Behind a robot's roll axis a gear room full of soft grease must be closed while a pipe turns through the middle. Zero is the housing's flat rear face, 164 across. The room's bore is 94, with a recess 99.2 wide and 1.5 deep at its mouth for a 94 x 2 O-ring. Four M4 threads lie on a 110 circle. The pipe is 45 across, concentric with the bore, and comes out 8 mm past the face. It turns ±190° at up to 430°/s and must touch nothing but its lip seal, a standard 45 x 62 x 8. There is no pressure to speak of, only oil mist outside and the odd knock. Up to 12 mm behind the face is free. 20 a year.

Everything here is round and concentric, so I turn it from thick-walled 6061 tube. A mould or a casting would gain nothing at this number.

The lip seal must sit true to the pipe. A pilot of 93.9 in the 94 bore centres the cover, and the seal's 62 mm seat is turned on the same axis. The flange is 5 thick and the seal 8 wide, so the seat sinks 3 below the face. The pilot goes 6 deep, which leaves a 3 mm shoulder for the seal to stop against. That shoulder's bore is 49, so the turning pipe has 2 mm of air all round.

The flange is 122 across and leaves 6 mm outside the screw circle. Its plain underside closes the recess and squeezes the O-ring, so the cover needs no groove of its own. Four 4.5 mm holes are drilled in a jig. A black finish keeps off the mist.

The part in CadQuery (millimetres):

```python
"""Roll cover. Closes the J4 gear room behind, and holds the pipe's lip seal."""

import cadquery as cq
from cadquery.selectors import RadiusNthSelector, StringSyntaxSelector

COVER_FIT = 0.1
ROLL_PIPE_D = 45
CAP_T = 5
RING_ROOM = 94
CLEAR = {3: 3.4, 4: 4.5, 5: 5.5, 6: 6.6, 8: 9, 10: 11, 16: 17.5}

PIPE_SEAL = (ROLL_PIPE_D, 62, 8)
ROLL_COVER = [(ROLL_PIPE_D / 2 + 2, -6), ((RING_ROOM - COVER_FIT) / 2, -6), ((RING_ROOM - COVER_FIT) / 2, 0), (61, 0), (61, CAP_T), (PIPE_SEAL[1] / 2, CAP_T),
              (PIPE_SEAL[1] / 2, CAP_T - PIPE_SEAL[2]), (ROLL_PIPE_D / 2 + 2, CAP_T - PIPE_SEAL[2])]

# the outside corners: both ends of the bore and of the rim, and the edges of the end faces
outside = RadiusNthSelector(0) + RadiusNthSelector(-1) + StringSyntaxSelector("<Z or >Z")

cover = (
    cq.Workplane("XZ")
    .polyline(ROLL_COVER)
    .close()
    .revolve(360, (0, 0), (0, 1))
    .edges(outside)
    .chamfer(0.5)
)

# clearance holes for the cover's screws
cover = (
    cover.copyWorkplane(cq.Workplane("XY", origin=(0, 0, CAP_T)))
    .polarArray(110 / 2, 45, 360, 4)
    .hole(CLEAR[4])
)

result = cover
```
